One wheel of a toy beetle has to swing the three legs on its side, through a part made 120,000 times a year. Heights are from the floor, lengths from the wheel's axis at 7 mm height, and widths from the toy's middle plane. A 5 mm eccentric with 0.9 mm throw turns at 8 Hz between a gear case at 7.0 mm and a tyre at 8.6 mm, whose top is at 14.0 mm. The legs' 2.2 mm pins hang from 15.7 to 14.5 mm, at 19 and 4 mm ahead and 11 mm behind, and at widths of 9.5, 10.5 and 11.5 mm. Ribs at 21.5 and 14.5 mm ahead and 14.3 mm behind offer rests at 14.35 mm, and the last two also a guide at 12.55 mm width. If a child forces a leg, the wheel and the pins may be 2.5 mm out of step, with no more than 3 N on a pin.

The wheel has to keep turning when a leg is held, so the drive must give somewhere. I put the spring into the part itself and mould it in PA6, which stands repeated bending.

A flat bar, 1.15 mm thick, slides on the ribs between tyre and leg arms. From it hangs a fork that straddles the eccentric with 0.12 mm at each side. Each prong is 1.1 mm wide and hangs from a level leaf about 7 mm long. With a modulus of 2,500 MPa, this bent spring has a stiffness of about 1 N/mm. At 2.5 mm it pushes with about 2.6 N and strains by about 2.7%.

The fork is 1.15 mm thick and fits between gear case and tyre. The bar is 38.8 mm long, so its ends stay on the outer ribs at both ends of the stroke.

Two leg pins run in notches open to the outer edge, which release as the mould opens sideways. Only the front pin's closed slot needs a side core.

The part in build123d (millimetres):

```python
"""Right link. X runs toward the tail, with the wheel's axis at X = 12; Y is the width from the toy's middle plane, Z the height from the floor."""

import functools
from build123d import *

RIB_DRAFT = 0.6
HIP_Y = 15
HIP_X = {"front": -7, "middle": 8, "rear": 23}
LEG_ARM = {"front": 5.5, "middle": 4.5, "rear": 3.5}  # from the hip in to the link
THROW = 0.9  # of the eccentric on each wheel
LEG_PIN_D = 2.2
AXLE_X = 12
ECCENTRIC_D = 5
LINK_Y, LINK_T, LINK_Z, LINK_EDGE_Y, LINK_PLAY = 7.2, 1.15, 14.4, 12.4, 0.12
FORK_W, FORK_Z, LEAF_Z, LEAF_L, LEAF_ROOT_W = 1.1, 4.7, 13.3, 10.4, 1.6
LINK_SLOTS = {"front": 0.35, "middle": 5, "rear": 5}
LINK_RESTS = (-9.5, -2.5, 26.3)


def up(z):
    return Plane.XY.offset(z)


def link_slot(name, length):
    """The room for one leg's pin, which moves outward a little at the ends of its swing."""
    with BuildPart() as slot:
        with BuildSketch(up(LINK_Z - 1)):
            with Locations((HIP_X[name], HIP_Y - LEG_ARM[name] + length / 2 - 0.1)):
                SlotCenterToCenter(length, LEG_PIN_D + 2 * LINK_PLAY, rotation=90)
        extrude(amount=20)
    return slot.part


@functools.cache
def make_right_link():
    """A bar with a slot for the front leg's pin, a notch for each other one, and a sprung fork that rides on the wheel's eccentric.."""
    x0, x1 = LINK_RESTS[0] - THROW - 0.6, LINK_RESTS[-1] + THROW + 0.6
    back = Plane((0, LINK_Y, 0), x_dir=(-1, 0, 0), z_dir=(0, 1, 0))
    with BuildPart() as link:
        with BuildSketch(back):
            with Locations((-(x0 + x1) / 2, LINK_Z + LINK_T / 2)):
                Rectangle(x1 - x0, LINK_T)
        extrude(amount=LINK_EDGE_Y - LINK_Y, taper=RIB_DRAFT)
        with BuildSketch(back.shift_origin((AXLE_X, LINK_Y, 0))) as fork:
            face, back_face, end = ECCENTRIC_D / 2 + LINK_PLAY, ECCENTRIC_D / 2 + LINK_PLAY + FORK_W, LEAF_L + LEAF_ROOT_W
            Polygon((face, FORK_Z), (back_face, FORK_Z), (back_face, LEAF_Z - FORK_W), (end, LEAF_Z - FORK_W), (end, LINK_Z + 0.5), (LEAF_L, LINK_Z + 0.5),
                    (LEAF_L, LEAF_Z), (face, LEAF_Z), align=None)
            fillet(fork.vertices().filter_by_position(Axis.Y, FORK_Z, LEAF_Z), 0.5)
            mirror(about=Plane.YZ)
        extrude(amount=LINK_T)
        add([link_slot(name, length) for name, length in LINK_SLOTS.items()], mode=Mode.SUBTRACT)
    return link.part


result = make_right_link()
```
